Please design the side member of a small air car; one sits at each side, and one shape should serve both. We need 20,000 a year.

Datum: the middle of its outer face, at axle height. The deck's underside lies 10.5 mm above. M3 deck screws stand 5.5 mm inboard of the outer face, 5 and 45 mm either side of the middle. Two 4 mm steel rods pass through at datum height, 40 mm either side, and turn directly in this part; each brings up to 0.9 N. Collars 8 mm across run against the outer face. A grommet with a 4 mm neck and a 1 mm groove sits in the underside, 5.5 mm inboard and 25 mm from the middle.

The floor is 30 mm below the axles; stay 15 mm clear of it. Other kits bolt on through 4 mm holes at 10 mm pitch, so offer plenty. Indoor use, oiled at the rods.

The part needs a flat top for the deck, an upright face for the rods and an underside for the grommet. A channel gives all three from one strip, so I stamp it in 1 mm DC01 and zinc-plate it; 1 mm also suits the grommet's groove.

With the rods on the middle line, 10.5 mm below the deck, the channel is 21 mm high and symmetrical, so it fits either side. The flanges are 10.5 mm deep, which leaves 3 mm of metal beyond their holes. Ten holes at 10 mm pitch make it 100 mm long.

The web has two rows of ten 4 mm holes and a middle row of nine at 4.3 mm, in which a 4 mm rod turns freely. The middle row is staggered by half a pitch: in line with the others, only 0.85 mm would remain between holes; staggered, it is 2.9 mm. Bearing pressure is 0.9 N over 4 × 1 mm, about 0.2 MPa, so no bush is needed.

CAD program (FreeCAD, mm):

```python
"""Rail. A channel along y: the back of the web on z = 0, the flanges up."""

import FreeCAD as App
import Part
from FreeCAD import Vector

PITCH = 10
HOLE = 4  # clears M3
SHEET = 1
RAIL_HOLES = 10
RAIL_LENGTH, RAIL_HEIGHT, RAIL_FLANGE = RAIL_HOLES * PITCH, 21, 10.5
RAIL_GAUGE = 5.5  # back of the web to the flange holes
RAIL_BEND, RAIL_CORNER = 0.5, 1.5
AXLE_HOLE = 4.3  # the web's staggered middle row, the axles' plain bearings, each with a drop of light oil


def bent_block(width, z, radius):
    """A block along y from z up to the flanges' tops, its two lower long edges rounded."""
    block = Part.makeBox(width, RAIL_LENGTH, RAIL_FLANGE - z, Vector(-width / 2, -RAIL_LENGTH / 2, z))
    edges = [e for e in block.Edges
             if abs(e.CenterOfMass.z - z) < 1e-4 and abs(e.CenterOfMass.y) < 1e-4]
    return block.makeFillet(radius, edges)


rail = bent_block(RAIL_HEIGHT, 0, RAIL_BEND + SHEET).cut(
    bent_block(RAIL_HEIGHT - 2 * SHEET, SHEET, RAIL_BEND))

corners = [e for e in rail.Edges
           if abs(e.CenterOfMass.z - RAIL_FLANGE) < 1e-4
           and abs(abs(e.CenterOfMass.y) - RAIL_LENGTH / 2) < 1e-4]
rail = rail.makeFillet(RAIL_CORNER, corners)

holes = []
for i in range(RAIL_HOLES):
    y = (i - (RAIL_HOLES - 1) / 2) * PITCH
    for x in (-PITCH / 2, PITCH / 2):
        holes.append(Part.makeCylinder(HOLE / 2, SHEET, Vector(x, y, 0)))
    holes.append(Part.makeCylinder(HOLE / 2, 2 * RAIL_HEIGHT, Vector(-RAIL_HEIGHT, y, RAIL_GAUGE), Vector(1, 0, 0)))
for i in range(RAIL_HOLES - 1):
    y = (i - (RAIL_HOLES - 2) / 2) * PITCH
    holes.append(Part.makeCylinder(AXLE_HOLE / 2, SHEET, Vector(0, y, 0)))
rail = rail.cut(holes)

result = rail.removeSplitter()
Part.show(result)
```
